A monitor's head hangs on this part and turns with it from landscape to portrait. Take the pivot axis as datum, y up in landscape. The head has four M4 threads in a 100 mm square about the axis. A pivot bolt with a 12 mm journal passes through, and washers 38 mm across and 0.5 mm thick press on both faces with 2 kN. Behind the rear washer lies a fixed bracket, 2.5 mm thick, whose straight upper edge is at y 13.3 from x -17.5 to 17.5; it should stop the turn at 0 and 90 degrees. Two screws with 5.5 mm heads, at x ±30, y -18.5, are driven from the head's side. A cover 116 mm square inside goes over the part. Weight and a push on the head bend it with about 6 N·m; 60,000 a year.

The friction faces need a flat sheet and the load is modest, so this is a pressing in 2.5 mm mild steel, zinc plated, 114 mm square. The 6 N·m reaches the head's screws as 60 N on each side. At the washer's edge, 31 mm inward, that bends about 100 mm of net width to 18 MPa. The centre hole is 12.15 mm for a close fit on the journal. One peg makes both stops: 6 mm across, on a 23 mm radius at 45 degrees, it rests on the bracket's edge in landscape and meets the same edge on the other side after 90 degrees. It clears the washer by 1 mm. The die half-shears it 1.5 mm out of the sheet, so it overlaps the bracket by 1 mm and costs no extra part. Two 7 mm holes pass the screw heads.

CAD program (OpenSCAD, mm):

```openscad
// Mount plate.

$fn = 96;

eps = 0.01;

CLEAR_4 = 4.5;

function pair(x, y) = [[-x, y], [x, y]];

VESA = 100;
VESA_HOLES = concat(pair(VESA / 2, VESA / 2), pair(VESA / 2, -VESA / 2));
PLATE = 114;
CORNER_R = 3;
STEEL = 2.5;
PEG_R = 23;
PEG_D = 6;
PEG_H = 1.5;
PIVOT_D = 12;
PEG_AT = [PEG_R * cos(45), PEG_R * sin(45)];
HOOD_SCREWS = pair(30, -18.5);

module holes(points, d) {
    for (p = points)
        translate(p)
            circle(d = d);
}

module plate() {
    linear_extrude(STEEL)
        difference() {
            offset(r = CORNER_R)
                square(PLATE - 2 * CORNER_R, center = true);
            holes(VESA_HOLES, CLEAR_4);
            holes([[0, 0]], PIVOT_D + 0.15);
            holes(HOOD_SCREWS, 7);
        }
    translate([PEG_AT.x, PEG_AT.y, STEEL - eps])
        cylinder(d = PEG_D, h = PEG_H + eps);
}

module peg_pocket() {
    translate([PEG_AT.x, PEG_AT.y, -eps])
        cylinder(d = PEG_D, h = PEG_H + eps);
}

difference() {
    plate();
    peg_pocket();
}
```
